Two whip antennas, 18 g each, have to stand away from the drone's hub, one pointing up and one down, both 276 mm out from the hub's centre, counted along a line that passes 34 mm beside it. Please design what carries them. It lies on the hub's lower plate, which has 3.3 mm holes at 146 and 164 mm on the same line and ends at about 187 mm. An arm clamp stands 8.5 mm to one side of that line, and the canopy's opening ends 9 mm to the other side and 21 mm above the plate.

Each antenna screws on to a bulkhead jack. It has a 6.35 mm threaded barrel, a hexagon flange 9.5 mm across flats behind the wall, and a body that reaches 8 mm behind the wall. Its 2 mm lead comes ready fitted at a right angle and should run under cover to the hub. One per drone, 100 a year, out in the rain.

A piece of aluminium box tube carries the antennas and hides their leads, and only needs sawing and a little milling. I use 6061, 20 mm high and 15 mm wide with a 1.5 mm wall.

The jacks settle that size. They sit back to back in the top and bottom walls, so two 8 mm bodies need 16 mm, and there are 17 inside. The flange is 11 mm over its corners, and the inner width is 12. Outside, the boom clears the arm clamp by 1 mm and the canopy's opening by 1 mm above.

It runs from 136 to 286 mm, with both plate holes under it. Two 3.3 mm holes in the bottom wall take blind rivets, set from below. For the jacks, a 6.5 mm slot, open at the outer end, runs through both walls, so that they slide in to 276 mm with their leads already on.

The part in build123d (millimetres):

```python
"""Antenna boom. Box tube; lengths count along it from abreast of the hub's centre, heights from the tube's middle, 10 mm above the plate. The two jacks slide into its slotted end with their leads on."""

from build123d import *

RIVET_HOLE = 3.3
BOOM_FROM = 136
BOOM_W = 15
BOOM_H = 20
ANTENNA_R = 276
BOOM_WALL = 1.5
BOOM_RIVET_R = (146, 164)
BOOM_SLOT_W = 6.5
HIGH = (Align.CENTER, Align.CENTER, Align.MAX)
BOOM_END = ANTENNA_R + 10


def boom_slot():
    with BuildSketch() as slot:
        with Locations((BOOM_END, 0)):
            SlotCenterToCenter(2 * (BOOM_END - ANTENNA_R), BOOM_SLOT_W)
    return slot.sketch


with BuildPart() as boom:
    with BuildSketch(Plane.YZ.offset(BOOM_FROM)):
        Rectangle(BOOM_W, BOOM_H)
        Rectangle(BOOM_W - 2 * BOOM_WALL, BOOM_H - 2 * BOOM_WALL, mode=Mode.SUBTRACT)
    extrude(amount=BOOM_END - BOOM_FROM)
    extrude(boom_slot(), BOOM_H, both=True, mode=Mode.SUBTRACT)
    with Locations(*[(r, 0, 0) for r in BOOM_RIVET_R]):
        Cylinder(RIVET_HOLE / 2, BOOM_H, align=HIGH, mode=Mode.SUBTRACT)

result = boom.part
```
